- Rear half of a funnel in a bag former: dry food slides down inside, film wraps round outside.
- Datum: the tube's axis, at the funnel's lower end.
- Lower edge meets a tube of 1.2 sheet: outside 100 wide, 36 behind the axis, back corners radius 33.
- Upper edge, 205 up, meets a flared mouth of 1.2 sheet: outside 178 wide, 100 behind the axis, back corners radius 62.
- The front half joins along both sides, on a straight line from 7 in front of the axis at the bottom to 33 behind it at the top.
- Two 3 mm support bands are welded round the outside, at 88 to 100 and 185 to 205 up. They hold the whole former.
- Load: 150 N at the tube's outlet, 332 below the datum, or 64 N m at the lower band.
- Washed often. 500 a year.

Both end sections are fixed, so the choice is how to join them. Straight flats with cone corners between them need only bends along straight fanned lines. A laser-cut blank stepped on the brake gives that without a die, which 500 a year would hardly repay.

The back flat widens from 34 to 54 and leans 17° from plumb, steep enough for dry food to slide. As an open half the piece clears the punch. Its seams fall in the middle of the side flats, away from the corners, where they are easy to butt and dress.

It is 1.2 stainless 304, the thickness of both neighbours, with the wall laid inward so that the film face keeps its size. The bands take the support load. Even so I estimate that this skin starts to yield at about 180 N on the outlet, a modest margin over 150, to be tested.

The model, in build123d:

```python
"""Funnel back."""

from build123d import *

SKIN = 1.2
WAIST = (100, 36, 36, 19, 33)  # front corners no tighter than the brake can step them
UPPER = (178, 40, 100, 68, 62)  # the front stays upright and the back leans out, so the film's edges reach the back of the tube from behind
FUNNEL_HEIGHT = 205


def section(size, z):
    width, front, back, front_radius, back_radius = size
    with BuildSketch(Plane.XY.offset(z)) as outline:
        with Locations((0, -front)):
            Rectangle(width, front + back, align=(Align.CENTER, Align.MIN))
        fillet(outline.vertices().group_by(Axis.Y)[0], front_radius)
        fillet(outline.vertices().group_by(Axis.Y)[-1], back_radius)
    return outline.sketch.face()


def cone(lower, upper, height):
    """Flats and cone corners between two sections."""
    # Cone corners are formed in small steps along fanned lines and drawn smooth
    return loft([section(lower, 0), section(upper, height)], ruled=True)


def wall(body, shape=None, keep=None):
    """A body's faces without its ends and cuts; or their front or back half, with seams up the middle of the side flats."""
    faces = body.faces().filter_by(lambda face: face.bounding_box().min.Z < 0.01 and face.normal_at().Z > -0.9)
    if keep:
        low, high = ((back - back_radius - front + front_radius) / 2 for _, front, back, front_radius, back_radius in shape[:2])
        seam = Plane((0, low, 0), z_dir=(0, -shape[2], high - low))
        faces = [part for face in faces for part in split(face, seam, Keep.BOTH).faces() if (seam.to_local_coords(part.center()).Z > 0) == (keep == "front")]
    return Shell(faces)


FUNNEL = (WAIST, UPPER, FUNNEL_HEIGHT)
shell = wall(cone(*FUNNEL), FUNNEL, "back")
thickness = -SKIN

with BuildPart() as formed:
    add(Solid.thicken(shell, thickness))

result = formed.part
```
